One design of cover is to close both the top and the bottom of a rack-mount RF generator, so we need 600 a year for 300 units. Other equipment sits right above and below, and the case may not exceed 149 mm in height. The unit must also stand flat on a bench. The cover keeps 13.56 MHz in and fingers out; the air comes in elsewhere.

Measure from the cover's centre, x across and y along the case.

- The frame is 430 mm wide and 450 mm long. Its lips lie 1.5 mm below the finished outer surface, and their flat part ends at x ±212.
- M3 threads in the side lips: x ±205, y ±65 and ±195.
- M3 threads in the end lips: x ±70, y ±215.
- On top, a safety switch's roller presses on the inner face at x 53, y 186. It must find a flat surface there.

A technician takes the top one off for service, in an ordinary room.

With units right above and below, a cover can neither breathe nor stand proud. It is a plain sheet, 425 x 450 x 1.5 mm, which fills exactly the step left above the frame's lips. Having no holes but those for its screws, it gives the switch's roller a flat face wherever it lands.

I used aluminium, punched and passivated. One cover weighs 42.5 × 45 × 0.15 × 2.68 = 770 g. In steel it would be about 2.2 kg, so the pair saves nearly 3 kg. Passivation leaves the surface conductive, which painting would not, and the joint to the lips has to carry RF currents.

Twelve countersunk M3 screws keep the outside flush. They are at most 140 mm apart, which is tiny against the 22 m wavelength at 13.56 MHz.

The long edges stop 2.5 mm inside the case's sides, 0.5 mm past the line where the frame's bends begin to round off. The hole pattern is the same either way round, so one part serves top and bottom.

CAD program (build123d, mm):

```python
"""Cover."""

from build123d import *

T = 1.5
INSET = 10
COUNTERSINK = 6.3
SUNK_HOLE = 4.1
WIDTH = 430
DEPTH = 450
COVER_W = 425
COVER_HOLES = [*GridLocations(WIDTH - 2 * INSET, 130, 2, 4), *GridLocations(140, DEPTH - 2 * INSET, 2, 2)]


def countersinks(places):
    with Locations(*places):
        CounterSinkHole(SUNK_HOLE / 2, COUNTERSINK / 2, T, 90)


with BuildPart() as cover:
    with BuildSketch():
        Rectangle(COVER_W, DEPTH)
    extrude(amount=-T)
    countersinks(COVER_HOLES)

result = cover.part
```
